A belt drives the hollow input of the reducer that rolls a robot's forearm. This is the pulley on that input. Distances run from the input hub's rear face.

- Hub: 50 mm outside, 34 mm bore, six M3 threads on a 42 mm circle in its rear face.
- Belt: HTD 5M, 9 mm wide, running from 0 to 9 mm behind the face. The motor's pulley has 24 teeth, and the speed must fall by 5:3.
- The motor's pulley guides the belt at the rear only.
- A 32 mm cable tube, which turns with the forearm, passes through the middle and ends 11 mm behind the face.
- The reducer's case begins 5 mm ahead of the face; the room is 116 mm across.
- For a change, the belt is drawn off to the rear.
- Up to 4.2 Nm and 2,600 rpm.
- 400 a year.

The ratio asks for 24 × 5 / 3 = 40 teeth, which makes the pulley 62.5 mm across its tips. At 4.2 Nm the belt pulls with only 4.2 / 0.0318 = 132 N, so anodised 6061-T6 is strong enough and keeps the spinning mass low.

The toothed face is 11 mm wide for the 9 mm belt. The only flange, 69 mm across and 3 mm thick, is at the front. The motor's pulley guards the rear, and leaving this side open lets the belt slide off backwards.

A 50 mm recess, 4 mm deep, centres the pulley on the hub and stops 1 mm short of the reducer's case. Six M3 screws clamp it through 10 mm of metal. The 34 mm bore clears the cable tube by 1 mm all round.

The blank is turned, then grooved and drilled on the mill. The groove tips are rounded to 0.5 mm to spare the belt's tooth roots.

CAD program (CadQuery, mm):

```python
"""J4 pulley. The input hub's rear face lies at z = 235, and +z points to the front."""

import math
import cadquery as cq

CLEARANCE = {3: 3.4}  # ISO 273

BELT_PITCH = 5
PITCH_LINE = 0.57
GROOVE_WIDE, GROOVE_DEEP, GROOVE_TIP = 3.2, 2.2, 0.5  # the tips are rounded as ISO 13050 H5M asks
PULLEY_RIM = 3
PULLEY_TEETH = (16, 27)
J4_PULLEY = 40


def pulley_d(teeth):
    return round(teeth * BELT_PITCH / math.pi - 2 * PITCH_LINE, 2)


def rim_d(teeth):
    return round(pulley_d(teeth) + 2 * PULLEY_RIM)


J4_MOTOR_FACE = 209
J4_INPUT_FACE = 235
J4_PULLEY_END = 239
J4_PULLEY_TEETH = tuple(J4_MOTOR_FACE + z for z in PULLEY_TEETH)
EDGE = 0.3


def make_blank():
    start, teeth_end = J4_PULLEY_TEETH
    tooth_r, rim_r = pulley_d(J4_PULLEY) / 2, rim_d(J4_PULLEY) / 2
    bore_r, seat_r = 34 / 2, 50 / 2
    section = [
        (bore_r + EDGE, start),
        (tooth_r - EDGE, start),
        (tooth_r, start + EDGE),
        (tooth_r, teeth_end),
        (rim_r - EDGE, teeth_end),
        (rim_r, teeth_end + EDGE),
        (rim_r, J4_PULLEY_END - EDGE),
        (rim_r - EDGE, J4_PULLEY_END),
        (seat_r + EDGE, J4_PULLEY_END),
        (seat_r, J4_PULLEY_END - EDGE),
        (seat_r, J4_INPUT_FACE),
        (bore_r + EDGE, J4_INPUT_FACE),
        (bore_r, J4_INPUT_FACE - EDGE),
        (bore_r, start + EDGE),
    ]
    return cq.Workplane("XZ").polyline(section).close().revolve(360, (0, 0, 0), (0, 1, 0))


def grooves(teeth, start, end):
    profile = (
        cq.Sketch()
        .circle(pulley_d(teeth) / 2)
        .parray((pulley_d(teeth) + GROOVE_WIDE) / 2 - GROOVE_DEEP, 0, 360, teeth)
        .circle(GROOVE_WIDE / 2, mode="s")
        .reset()
        .vertices()
        .fillet(GROOVE_TIP)
    )
    plane = cq.Workplane("XY", origin=(0, 0, start))
    toothed = plane.placeSketch(profile).extrude(end - start)
    return (
        cq.Workplane("XY", origin=(0, 0, start))
        .circle(rim_d(teeth) / 2)
        .extrude(end - start)
        .cut(toothed)
    )


screw_holes = (
    cq.Workplane("XY", origin=(0, 0, J4_PULLEY_TEETH[0]))
    .polarArray(42 / 2, 0, 360, 6)
    .circle(CLEARANCE[3] / 2)
    .extrude(J4_INPUT_FACE - J4_PULLEY_TEETH[0])
)

pulley = make_blank().cut(grooves(J4_PULLEY, *J4_PULLEY_TEETH)).cut(screw_holes)

result = pulley
```
